A relay low in a 3D printer's frame has bare screw terminals that carry 21 A at 12 V. They need a cover against tools and screws dropped from above.

Datum: middle of the relay's footprint, on top of its mounting plate; y along the plate, z up, in mm.

- Relay: 45 (x) x 60 (y) x 23 high, losing 4.4 W.
- Plate: 45 x 116, held down by M5 screws at y ±51, which may hold the cover too.
- Heavy leads, 4 across, leave the terminals at the +y end and turn sideways, centred near y 35, z 18.5.
- Thin control leads leave sideways at the other end, up to z 26.
- Air must get through.
- One a year.

All leads leave sideways, so the cover is an arch along the plate, open at both sides. Leads come out without holes to thread, and air passes over the relay.

Inside it is 29 high, 6 over the relay and 3 over the control leads. Its walls stand 86 apart at the foot and lean in toward the top, which leaves just enough room at y 35 for the heavy leads to turn. It is 50 wide, so it overhangs the relay by 2.5 on each side. Feet 2 thick reach out to y ±58 and lie under the plate's own M5 screws, so no further fastening is needed.

The relay is warm, so I use PETG rather than PLA. Printed on one edge, the arch is the same in every layer: 2 mm walls and 16 mm inner corners need no support. A brim holds the narrow edge to the printer's bed.

The part in build123d (millimetres):

```python
"""Relay hood."""

from build123d import *

EZ = Vector(0, 0, 1)
SIDES = (-1, 1)
ADD, CUT = Mode.ADD, Mode.SUBTRACT
M5_HOLE = 5.5
RELAY = (45, 60, 23)
RELAY_PLATE = (45, 116, 5)
RELAY_SCREWS = 102
HOOD_W, HOOD_H, HOOD_T, HOOD_SPAN = 50, 29, 2, 86


def facing(at, way=EZ, along=None):
    """The place whose z points along way, and whose x along along."""
    return Location(Plane(origin=at, x_dir=along, z_dir=way))


def span(size, middle=0):
    return middle - size / 2, middle + size / 2


def block(x, y, z, mode=ADD):
    """A box between two values of each of x, y and z."""
    with Locations((sum(x) / 2, sum(y) / 2, sum(z) / 2)):
        Box(*(abs(b - a) for a, b in (x, y, z)), mode=mode)


def bosses(points, way, d, length, mode=ADD):
    with Locations(*[facing(p, way) for p in points]):
        Cylinder(d / 2, length, align=(Align.CENTER, Align.CENTER, Align.MIN), mode=mode)


def holes(points, way, d, depth):
    bosses(points, way, d, depth, CUT)


foot, crown = HOOD_SPAN / 2, RELAY[1] / 2 + 4
with BuildPart() as hood:
    with BuildSketch(Plane.YZ):
        for more, mode in ((HOOD_T, ADD), (0, CUT)):
            with BuildSketch(mode=Mode.PRIVATE) as arch:
                Polygon((-foot - more, 0), (foot + more, 0), (crown + more * 0.7, HOOD_H + more), (-crown - more * 0.7, HOOD_H + more), align=None)
                fillet(arch.vertices().group_by(Axis.Y)[-1], 16 + more)
            add(arch.sketch, mode=mode)
    extrude(amount=HOOD_W / 2, both=True)
    for s in SIDES:
        block(span(HOOD_W), (s * foot, s * RELAY_PLATE[1] / 2), (0, HOOD_T))
    holes([(0, s * RELAY_SCREWS / 2, 0) for s in SIDES], EZ, M5_HOLE, HOOD_T)

result = hood.part
```
